The middle of a fanless servo motor's frame holds the stator, joins two bearing shields and sheds the heat. Here z runs forward from the rear joint face.

- Stator: steel core, 174.3 mm outside, from z = 80 to 240, entering from the front. Its copper ends are 162 mm across. It must not turn under 140 Nm with the frame at 110 °C.
- Shields: 192 mm square with 21 mm bevels, at z = 0 and 254. Each has a 183 mm locating bore, 8.5 mm deep, a 180 x 2 mm O-ring, and four M8 x 30 screws through 12 mm corner ears on a 215 mm circle.
- Top side: connector hood on four M4 screws, 76 mm along by 67 mm across, centred at z = 57, reaching 8.2 mm in; 15 mm cable bush at z = 30; M5 earth screw at z = 65.
- Coolant splashes, IP65.
- 3,000 a year.

The frame must grip a steel core while hot and pass its heat to still air. 6063-T6 conducts well, and extrusion gives the outline and hollows in one section. It is then sawn, bored, tapped and painted. The joints, the threads and the spot under the earth screw stay bare, so that the shields fit and the earth lead touches metal.

The core's seat is 174 mm, 0.3 mm under the core. At 90 K above room temperature, aluminium outgrows steel by at most 11×10⁻⁶ × 174 × 90 = 0.17 mm, so the grip stays. Heating by 160 K opens the bore 0.64 mm for assembly. Behind it, a 171 mm bore leaves a shoulder that stops the core and still clears the copper.

Each end has an 8 mm spigot with a groove that squeezes the O-ring's cord to 1.5 mm. The rear spigot is 182.9 mm; the front one is 182.8 mm, because the core ends 14 mm from it and swells it.

Eight corner hollows save 8 × 295 mm² × 254 mm of metal, about 1.6 kg.

The part in CadQuery (millimetres):

```python
"""Housing. Extrusion with a register at each end; z = 0 is the rear joint."""

import cadquery as cq

SIDE, BEVEL = 192, 21
HALF = SIDE / 2
FRONT_JOINT_AT = -71
REAR_JOINT_AT = -325
PITCH = {3: 0.5, 4: 0.7, 5: 0.8, 6: 1, 8: 1.25, 12: 1.75}
TAP_DRILL = {3: 2.5, 4: 3.3, 5: 4.2, 6: 5, 8: 6.8, 12: 10.2}
BOLT_R = 215 / 2
SHIELD_TAP = 21
REGISTER_D, REGISTER_L, REGISTER_PLAY = 183, 8, 0.1
REGISTER_SWELL = 0.1  # the front register is turned small by what the shrunk-in core swells it
LEAD_IN, LEAD_IN_L = 1, 2  # the stator's seat opens at its mouth by half of each: 0.5 on the radius, over a length of 1
RING_D = 180
RING_GROOVE_W = 2.8
CORE_AT = -245
STATOR_D = 174
HOUSING_BORE = 171
HOOD_AT = -268
HOOD_SCREWS = (76, 67)
HOOD_TAP = 10
LEAD_HOLE_AT, LEAD_HOLE_D, EARTH_AT = -295, 15, -260


def turned(points):
    """A round piece from half its section, as (radius, z)."""
    return cq.Workplane("XZ").polyline(points).close().revolve(360, (0, 0, 0), (0, 1, 0))


def tapped(places, size, depth):
    return places.cboreHole(TAP_DRILL[size], size, depth, depth + 2.5 * PITCH[size])


def facing_front(z):
    return cq.Workplane("XY", origin=(0, 0, z))


def facing_back(z):
    return cq.Workplane(cq.Plane((0, 0, z), (1, 0, 0), (0, 0, -1)))


def on_top(across, z):
    return cq.Workplane(cq.Plane((across, HALF, z), (0, 0, 1), (0, 1, 0)))


BODY = [(HALF, HALF - BEVEL), (HALF - BEVEL, HALF), (BEVEL - HALF, HALF), (-HALF, HALF - BEVEL),
        (-HALF, BEVEL - HALF), (BEVEL - HALF, -HALF), (HALF - BEVEL, -HALF), (HALF, BEVEL - HALF)]
VOID, VOID_R = [(90.5, 33), (90.5, 68), (73, 59.5)], 2
VOIDS = [[(a * p[i], b * p[1 - i]) for p in VOID] for a in (1, -1) for b in (1, -1) for i in (0, 1)]
HOUSING_L = FRONT_JOINT_AT - REAR_JOINT_AT
STATOR_SEAT = [((STATOR_D + LEAD_IN) / 2, HOUSING_L + REGISTER_L), (STATOR_D / 2, HOUSING_L + REGISTER_L - LEAD_IN_L / 2), (STATOR_D / 2, CORE_AT - REAR_JOINT_AT)]


def housing_spigot(play):
    register, root, groove = (REGISTER_D - play) / 2, RING_D / 2, (REGISTER_L - RING_GROOVE_W) / 2
    return [(HOUSING_BORE / 2, 0), (register, 0), (register, groove), (root, groove), (root, groove + RING_GROOVE_W),
            (register, groove + RING_GROOVE_W), (register, REGISTER_L - 0.5), (register - 0.5, REGISTER_L), (HOUSING_BORE / 2, REGISTER_L)]


housing = cq.Workplane("XY").polyline(BODY).close().circle(HOUSING_BORE / 2).extrude(HOUSING_L)
for void in VOIDS:
    housing = housing.cut(cq.Workplane("XY").polyline(void).close().extrude(HOUSING_L).edges("|Z").fillet(VOID_R))

housing = (
    housing
    .union(turned([(r, -z) for r, z in housing_spigot(REGISTER_PLAY)]))
    .union(turned([(r, HOUSING_L + z) for r, z in housing_spigot(REGISTER_PLAY + REGISTER_SWELL)]))
    .cut(turned([(0, STATOR_SEAT[0][1]), *STATOR_SEAT, (0, STATOR_SEAT[-1][1])]))
)

for joint in (facing_front(HOUSING_L), facing_back(0)):
    housing = tapped(housing.copyWorkplane(joint).polarArray(BOLT_R, 45, 360, 4), 8, SHIELD_TAP)

hood = on_top(0, HOOD_AT - REAR_JOINT_AT)
housing = tapped(housing.copyWorkplane(hood).rarray(*HOOD_SCREWS, 2, 2), 4, HOOD_TAP)

housing = (
    housing
    .copyWorkplane(on_top(0, LEAD_HOLE_AT - REAR_JOINT_AT)).pushPoints([(0, 0)]).hole(LEAD_HOLE_D, 20)
    .copyWorkplane(on_top(0, EARTH_AT - REAR_JOINT_AT)).pushPoints([(0, 0)]).hole(5, 20)
)

result = housing
```
